A ball-shaped webcam stands on a low foot with a slim arm. This is the foot's lower body. Heights are from the sole, and x points forward.

- The upper rim meets it at z = 8.6 mm as far as x = 22 mm. From there the joint rises through (31, 11) and (38, 16.5) toward (41, 22), and runs out at the foot's top, at about z = 19 mm.
- Their outsides run on smoothly: half widths are 13 mm at x = -33, 26 mm at x = 29 to 37 and 18 mm at x = 63.
- The rim has 2.4 mm pegs, 2.2 mm long, at (-10, -16.6) and (17, 20.2). It is open in the middle from x = -20 mm to 29 mm, 24 mm wide at the rear and 37 mm at the front.
- Its arm rises from the rear to a camera joint at x = 3.7 mm. The arm's underside is at z = 14.4 mm at x = -16 and 21 mm at x = -2. Below the joint hangs an 8.2 mm boss that ends at z = 19.1 mm.
- The arm needs support when the camera is aimed by hand.
- A flat plate, 1.4 mm thick, closes the foot from below.
- Everything is cemented; parts scatter by 0.3 mm. Three a year.

The slim arm would bend each time someone aims the camera, so the base props it. A web 10.8 mm wide rises from the base's deck and follows the arm's underside up to the joint. Its end runs on as a tongue round the boss, with about 1 mm of plastic on each side.

The body is a hollow shell, open below. Its deck at z = 8.6 mm is 1.6 mm thick and the side walls are about 1.8 mm. Six 5 mm posts end at z = 1.4 mm and carry the closing plate, so it can't sag inward when the foot is pressed down.

Close fits at two pegs and a boss would fight each other. The peg holes are 2.9 mm and the hole round the boss is 8.7 mm. That leaves 0.5 mm across for cement and for the print's scatter. PA12 powder forms the curved shell without a mould. It is printed with its rim level and the posts upright.

The model, in FreeCAD:

```python
"""Foot base."""

import math

import FreeCAD as App
import Part
from FreeCAD import Vector

GAP = 0.1  # trimmed off the web's sides and its tip
BOND = 0.5  # round a glued peg, across
PEG_D = 2
FOOT_WALL = 1.6
JOINT_AT = (3.7, 0, 30.8)
FOOT_ROWS = [(-33, 13, 0, 2.5), (-30, 15.5, 0, 7), (-26, 17.5, 0, 11), (-20, 19.5, 0, 12.6), (-11, 21.5, 0, 12.8), (0, 23, 0, 12.8), (11, 24.5, 0, 12.8), (21, 25.5, 0, 13), (29, 26, 0, 15.5), (37, 26, 0, 19), (44, 25.5, 0, 16.5), (51, 24, 0, 11.5), (58, 21.5, 0, 6), (63, 18, 0, 2)]
FOOT_SEAM_Z, FOOT_SEAM_RISE = 8.6, [(22, 8.6), (31, 11), (38, 16.5), (41, 22)]
SOLE, SOLE_POSTS = 1.4, [(x, way * y) for x, y in ((-19, 10), (12, 15), (52, 12)) for way in (-1, 1)]
FOOT_PEGS, PIVOT_SEAT, PIVOT_BOSS = [(-10, -16.6), (17, 20.2)], (19.1, 23.3), 8.2
WEB_W, WEB_TIP = 11, 10.6  # the web under the arm, whose tongue runs on under the camera joint
WEB_BACK = [(-19, 11.7), (-16, 14.1), (-9, 18.5), (-2, 20.8), (5, 21.6), (WEB_TIP, 21.6)]
WEB_THROAT = [(-0.5, PIVOT_SEAT[0]), (-3, 17.5), (-4.6, 14), (-4, FOOT_SEAM_Z - 0.5)]


def pegs(points, d, start, end):
    """Round pegs or holes from start up to end."""
    return [Part.makeCylinder(d / 2, end - start, Vector(x, y, start)) for x, y in points]


def seats(points, d, start, end, lead):
    """Holes down from start to end, with a lead-in chamfer at their mouth."""
    holes = []
    for x, y in points:
        hole = Part.makeCylinder(d / 2, start - lead - end, Vector(x, y, end))
        mouth = Part.makeCone(d / 2, d / 2 + lead, lead, Vector(x, y, start - lead))
        holes.append(hole.fuse(mouth))
    return holes


def side_view(*runs):
    """A closed profile through runs of points: a run of three or more is a smooth curve."""
    edges = []
    for run, following in zip(runs, runs[1:] + runs[:1]):
        points = [Vector(x, 0, z) for x, z in run]
        if len(points) > 2:
            curve = Part.BSplineCurve()
            curve.interpolate(Points=points)
            edges.append(curve.toShape())
        elif len(points) == 2:
            edges.append(Part.makeLine(points[0], points[1]))
        edges.append(Part.makeLine(points[-1], Vector(following[0][0], 0, following[0][1])))
    return Part.Face(Part.Wire(edges))


def shifted(run, dx, dz=0):
    return [(x + dx, z + dz) for x, z in run]


def hull(rows, full=5):
    """A smooth body along x with a flat underside, lofted through rows of (x, half width, bottom, top)."""
    sections = []
    for x, half, bottom, top in rows:
        turns = [math.radians(a) for a in (0, 3, 12, 28, 45, 62, 78, 90)]
        side = [((1 - 0.04 * math.sin(t) ** (2 / full)) * half * max(math.cos(t), 0) ** (2 / full) if k < 7 else 0, bottom + (top - bottom) * math.sin(t) ** (2 / full)) for k, t in enumerate(turns)]
        points = [Vector(x, y, z) for y, z in side + [(-y, z) for y, z in side[-2::-1]]]
        curve = Part.BSplineCurve()
        curve.interpolate(Points=points, Parameters=[float(k) for k in range(len(points))])
        sections.append(Part.Wire([curve.toShape(), Part.makeLine(points[-1], points[0])]))
    return Part.makeLoft(sections, True, False, False, 8)


def above_seam(drop=0):
    """What lies above the seam between the foot's base and its rim."""
    rise = [Vector(x, 0, z) for x, z in shifted(FOOT_SEAM_RISE, drop * 0.6, -drop)]
    curve = Part.BSplineCurve()
    curve.interpolate(Points=rise, InitialTangent=Vector(1, 0, 0), FinalTangent=Vector(1, 0, 2.5))
    rest = Part.makePolygon([rise[-1], Vector(rise[-1].x, 0, 40), Vector(-40, 0, 40), Vector(-40, 0, rise[0].z), rise[0]])
    face = Part.Face(Part.Wire([curve.toShape()] + rest.Edges))
    return face.extrude(Vector(0, 40, 0)).fuse(face.extrude(Vector(0, -40, 0))).removeSplitter()


def foot_room(wall):
    """The base's hollow: its outside, narrowed and lowered."""
    room = hull([(x, half - 1.1 * wall, bottom - 1.25 * wall, top - 1.25 * wall) for x, half, bottom, top in FOOT_ROWS])
    x0, x1 = FOOT_ROWS[0][0] + 1.4 * wall, FOOT_ROWS[-1][0] - 1.4 * wall
    sections = []
    for z in (-3, 25):
        inset = (z + 3) * math.tan(math.radians(3))
        corners = [(x0 + inset, -30 + inset), (x1 - inset, -30 + inset), (x1 - inset, 30 - inset), (x0 + inset, 30 - inset)]
        sections.append(Part.makePolygon([Vector(x, y, z) for x, y in corners + corners[:1]]))
    room = room.common(Part.makeLoft(sections, True, True))
    return room.cut(above_seam(wall))


def make_foot_base():
    room = foot_room(FOOT_WALL)
    room = room.cut(pegs(SOLE_POSTS, 5, SOLE, FOOT_SEAM_RISE[-1][1]))  # the posts that the sole lies on
    base = hull(FOOT_ROWS).cut(above_seam()).cut(room)

    # the web that props the arm; its tongue hides the pivot's boss
    profile = side_view(WEB_BACK, [(WEB_TIP, PIVOT_SEAT[0])], WEB_THROAT, [(WEB_BACK[0][0], WEB_THROAT[-1][1])])
    web = profile.translated(Vector(0, -WEB_W / 2, 0)).extrude(Vector(0, WEB_W, 0))
    trim = Part.makeBox(WEB_TIP - GAP + 25, WEB_W - 2 * GAP, JOINT_AT[2], Vector(-25, GAP - WEB_W / 2, 0))
    trim = trim.makeFillet(3, [e for e in trim.Edges if e.BoundBox.ZLength > 1])
    web = web.common(trim)
    web = web.cut(pegs([JOINT_AT[:2]], PIVOT_BOSS + BOND, PIVOT_SEAT[0] - 1, JOINT_AT[2]))

    base = base.fuse(web).removeSplitter()
    base = base.cut(seats(FOOT_PEGS, PEG_D + 0.4 + BOND, FOOT_SEAM_Z, FOOT_SEAM_Z - FOOT_WALL, lead=0.2))
    return base.removeSplitter()


result = make_foot_base()
Part.show(result)
```
